The jaws of a carton clamp slide in a square beam and are pressed hard against it by their own grip. Rollers take that force. One design serves two places: in the jaw's end, and over the beam's mouth.

From the roller's axis:
- the track is flat steel tube wall, 20.5 mm away and at least 30 mm wide, stiff only near its edges;
- a fixed 8 mm pin carries the roller between cheeks 34 mm apart;
- in the jaw, two racks 16 mm wide pass through the middle, 9.5 mm above and 6.5 mm below the axis;
- over the mouth, a 16 mm rod passes 23.5 mm above the axis.

Load is 2.2 kN at 40 mm/s, 240,000 grips a year, without greasing. Friction costs grip. 600 a year.

Racks and rod need the middle free, and the tube's wall is stiff only at its edges. Both point to a roller with two treads and a thin waist. The treads are 41 mm in diameter and run from 8.5 to 16.5 mm on each side of the middle, so 16 mm pieces pass between them. The waist is 12 mm thick and clears the nearer rack by 0.5 mm.

Each tread has its own PTFE-lined bush, 8 mm long, in the 10 mm bore. The pressure is 2,200 / (2 x 8 x 8) = 17 MPa, which such bushes bear dry. The waist keeps only 1 mm of wall round the bore, but it merely joins the treads.

Treads, waist and bore are turned from C45 in one chucking, so that both treads run true. The steel stays bare.

The model, in build123d:

```python
"""Jaw roller."""

from math import acos, radians, sin, tan
from build123d import *

JAW_ROLLER_D = 41
TREAD = (8.5, 16.5)
WAIST_D = 12
CUT = Mode.SUBTRACT
UP = (0, 0, 1)
POINT = tan(radians(31)) / 2  # a drill's point, in diameters


def on(point, way=UP, x=None):
    """The place at a point whose Z looks along way."""
    return Plane(origin=point, x_dir=x, z_dir=way).location


def outline(points, plane=Plane.XY):
    """A polygon as a sketch; a third number rounds that corner."""
    corners = [Vector(p[0], p[1]) for p in points]
    if sum(a.cross(b).Z for a, b in zip(corners, corners[1:] + corners[:1])) < 0:
        return outline(points[::-1], plane)
    arcs = []
    for point, before, here, after in zip(points, corners[-1:] + corners[:-1], corners, corners[1:] + corners[:1]):
        back, ahead, radius = (before - here).normalized(), (after - here).normalized(), point[2] if len(point) > 2 else 0
        half = acos(max(-1, back.dot(ahead))) / 2
        crown = here + (back + ahead).normalized() * (radius / sin(half) - radius) if radius else None
        arcs.append((here + back * (radius / tan(half)), crown, here + ahead * (radius / tan(half))))
    edges = []
    for arc, following in zip(arcs, arcs[1:] + arcs[:1]):
        if arc[1] is not None:
            edges.append(Edge.make_three_point_arc(*arc))
        if (following[0] - arc[2]).length > 1e-6:
            edges.append(Edge.make_line(arc[2], following[0]))
    return Sketch([plane * Face(Wire(edges))])


def spin(profile, mode=Mode.ADD):
    """Revolves (radius, z) points about Z."""
    revolve(outline(profile, Plane.XZ), Axis.Z, mode=mode)


def drill(holes):
    """Cuts drilled holes with their points, threads, reamed seats and countersinks."""
    for hole in holes:
        r, depth = hole.get("ream", hole["d"]) / 2, hole["depth"]
        mouth = [(r, 0)]
        if "tap" in hole:
            mouth = [(hole["tap"] / 2, 0), (hole["tap"] / 2, hole["tap_depth"]), (r, hole["tap_depth"])]
        if "countersink" in hole:
            mouth = [(hole["countersink"] / 2, 0), (r, hole["countersink"] / 2 - r)]
        section = outline([(0, 0), *mouth, (r, depth), (0, depth + POINT * hole["d"])], Plane.XZ)
        revolve(on(hole["at"], hole["along"]) * section, Axis(hole["at"], hole["along"]), mode=CUT)


def turned(profile, holes=()):
    with BuildPart() as piece:
        spin(profile)
        drill(holes)
    return piece.part


ROLLER_BUSH = (10, 8, 8)  # outside, bore, length
JAW_ROLLER_RIM = [(JAW_ROLLER_D / 2, TREAD[0]), (JAW_ROLLER_D / 2, TREAD[1] - 0.5), (JAW_ROLLER_D / 2 - 0.5, TREAD[1])]

half = [(WAIST_D / 2, TREAD[0]), *JAW_ROLLER_RIM, (ROLLER_BUSH[0] / 2, TREAD[1])]

result = turned(half + [(r, -z) for r, z in reversed(half)])
```
